- Both halves of a slide stainer's clear hood swing round this post. It stands on top of the turret and turns with it, by up to 351°, while the hood stays still.
- Heights are from the turret cover's top, on the turret's axis.
- Under the 3 mm cover lies a plate with a central M6 thread.
- The hood's rims ride on the housing, which sets the height of its two ears: 3.5 to 7.5 mm and 9.5 to 13.5 mm. Each has a 20.5 mm hole and a radius of 33 mm.
- A loose washer, 1.5 mm thick, lies on each ear. A cap closes the stack and must not pinch it.
- Load: the outer half weighs 18 N, of which 3.5 N rests here and 14.5 N on its rim at radius 332. A hand pushes it with about 5 N.
- Solvent vapour, no grease. 150 a year.

The turret turns under a hood that should stay where it was left, so the post must slip in the ears without grease. Acetal does that, and the part is turned from bar.

- **Stub:** 20 mm across, a loose fit with 0.25 mm all round in the ears.
- **Height:** 15.5 mm. The upper ear and its washer end at about 15 mm, so the cap clamps down on the post and leaves the ears free.
- **Flange:** 68 mm across, just wider than the ears, and 3 mm thick. It ends 0.5 mm below the lower ear, carries it once it sags that far, and spreads the clamping force over the cover. Its upper edge is bevelled.
- **Bore:** 6.6 mm right through, for one M6 screw that holds cap, post and cover on the plate.

The outer half is not dragged along. At equal friction, 3.5 N at a radius of at most 33 mm turns it, and 14.5 N at 332 mm holds it, about 40 times as much.

CAD program (CadQuery, mm):

```python
"""Pivot post."""

import cadquery as cq

CLEAR = {2.5: 2.7, 3: 3.4, 4: 4.5, 5: 5.5, 6: 6.6}  # clearance holes
POST_D = 20
POST_FLANGE = (68, 3)
POST_H = 15.5

(flange, t), bore = POST_FLANGE, CLEAR[6]

result = (
    cq.Workplane("XY")
    .circle(flange / 2)
    .extrude(t)
    .faces(">Z")
    .edges()
    .chamfer(1.5)
    .union(cq.Workplane("XY").circle(POST_D / 2).extrude(POST_H))
    .cut(cq.Workplane("XY").circle(bore / 2).extrude(POST_H))
)
```
